- Joins a drone's motor to the ring at the tip of its arm. Datum: the motor's axis.
- Ring below: 82 mm bore, 98 mm outside, four M3 threads on a 45 mm radius, at 45° to the arm.
- Motor above: flat foot 50 mm across, four M4 threads on a 20 mm radius, on the same diagonals. Its screws go in from below.
- The motor draws cooling air through vents between radii 27 and 37.
- Three motor leads, 3 mm thick and side by side, rise 32 mm from the axis on the hub's side.
- Loads: 88 N of thrust and 2.7 N m of torque, with vibration at 50 to 72 Hz.
- Needed: 400 a year.

Both screw circles lie on the same diagonals, so the force can run straight out along four spokes and the rest can be open. I cut the disc by water jet from 2.5 mm 7075-T6, chosen over a softer grade for its margin against fatigue under a load that repeats every turn. A laser would melt the edge and leave fine cracks in this alloy, just where fatigue begins.

The outside is 98 mm, to match the ring. Four windows between radii 27 and 41 mm feed the motor's vents, and the leads rise through the one that faces the hub. The spokes are 14.6 mm wide at their narrowest. Each carries 22 N from a screw 16 mm further out: 0.35 N m on a 14.6 × 2.5 mm section, about 23 MPa.

The window corners have a 4 mm radius, which keeps the stress there low. The holes are 3.4 mm for the ring's screws and 4.5 mm for the motor's. A 16 mm hole opens the centre.

CAD program (CadQuery, mm):

```python
"""Motor disc."""

import math
import cadquery as cq

CLEAR = {3: 3.4, 4: 4.5, 5: 5.5}
PLATE_T = 2.5
DISC_D = 98
RING_BORE = 82
DISC_SCREW_R = 45
MOTOR_SCREW_R = 20
BASE_FOOT_R = 25
DIAGONALS = (45, 135, 225, 315)


def polar(r, angle):
    return r * math.cos(math.radians(angle)), r * math.sin(math.radians(angle))


MOTOR_SCREWS = [polar(MOTOR_SCREW_R, a) for a in DIAGONALS]
DISC_SCREWS = [polar(DISC_SCREW_R, a) for a in DIAGONALS]


def sector(radii, half_angle, corner, thickness=PLATE_T):
    """A window between two radii, about +x."""
    inner, outer = radii
    return (
        cq.Workplane("XY")
        .moveTo(*polar(inner, -half_angle))
        .lineTo(*polar(outer, -half_angle))
        .threePointArc((outer, 0), polar(outer, half_angle))
        .lineTo(*polar(inner, half_angle))
        .threePointArc((inner, 0), polar(inner, -half_angle))
        .close()
        .extrude(thickness)
        .edges("|Z")
        .fillet(corner)
    )


DISC_HOLES = {CLEAR[3]: DISC_SCREWS, CLEAR[4]: MOTOR_SCREWS}

window = sector((BASE_FOOT_R + 2, RING_BORE / 2), 31, 4)
disc = cq.Workplane("XY").circle(DISC_D / 2).circle(8).extrude(PLATE_T)
for angle in (0, 90, 180, 270):
    disc = disc.cut(window.rotate((0, 0, 0), (0, 0, 1), angle))

for d, places in DISC_HOLES.items():
    disc = disc.faces(">Z").workplane(origin=(0, 0, PLATE_T)).pushPoints(places).hole(d)

result = disc
```
